Where a row of a bending net ends, it crosses a rail at right angles. This piece holds the crossing together. The datum is the row's axis, at the point where the rail passes under it.

- Row: two 0.5 mm wires side by side, centres 0.33 mm either side of the axis. A 0.18 mm line and a 0.25 mm bundle run 0.38 mm above it, each 0.14 mm to one side.
- Rail: an equal pair of wires, its axis 0.77 mm below the row's. A 0.18 mm line runs 0.38 mm below that, 0.14 mm to one side.
- Epoxy must be able to fix the wires in the piece. In one of the places only the row's are fixed, and the piece turns on the rail's.
- In one of the places the rail's wires carry coils of 0.58 mm outside diameter, which start 1.1 mm from the crossing and reach 120 °C in pulses.
- The piece stands on the table and keeps the row's axis 1.9 mm above it.
- Tubes begin 2.5 mm from the crossing, along row and rail.
- Fifty a year.

A ball of 3.8 mm stands on the table with its centre at the required 1.9 mm. Cut to 3.4 mm along the row, it stays clear of the tubes that begin 2.5 mm out.

The row's hole runs through the middle. Its wires reach 0.58 mm from the axis, so a 1.4 mm hole takes them with line, bundle and epoxy. The rail's hole has the same drill size and lies 0.6 mm lower. It needn't follow the wires' axis exactly: the coils reach 0.66 mm from its centre and the line 0.66 mm, both inside its 0.7 mm radius. Below it 0.6 mm of wall is left in the middle. The two holes run into each other, so epoxy can reach all four wires. Where the piece must turn on the rail's pair, the epoxy has to be kept off it with care.

The coils reach into the bead at 120 °C, too warm for acetal under load. PPSU stays stiff there. The bead is turned and drilled from rod, then cross-drilled in a jig. The row hole's mouths have a 0.1 mm chamfer.

The part in CadQuery (millimetres):

```python
"""Node bead. The row runs along Z, the rail along X, and Y points up. The origin is the brief's datum."""

import cadquery as cq

BEAD_BREAK = 0.1
NODE_BEAD_D = 3.8
NODE_BEAD_LENGTH = 3.4
NODE_BEAD_HOLE = 1.4
NODE_BEAD_DROP = 0.6  # of the cross hole


def drilled_ball(diameter, length, hole):
    return (
        cq.Workplane("XY")
        .sphere(diameter / 2)
        .intersect(cq.Workplane("XY").box(2 * diameter, 2 * diameter, length))
        .cut(cq.Workplane("XY").circle(hole / 2).extrude(length, both=True))
        .edges(cq.selectors.RadiusNthSelector(0))
        .chamfer(BEAD_BREAK)
    )


ball = drilled_ball(NODE_BEAD_D, NODE_BEAD_LENGTH, NODE_BEAD_HOLE)
cross_hole = (
    cq.Workplane("YZ")
    .center(-NODE_BEAD_DROP, 0)
    .circle(NODE_BEAD_HOLE / 2)
    .extrude(NODE_BEAD_D, both=True)
)
bead = ball.cut(cross_hole)

result = bead
```
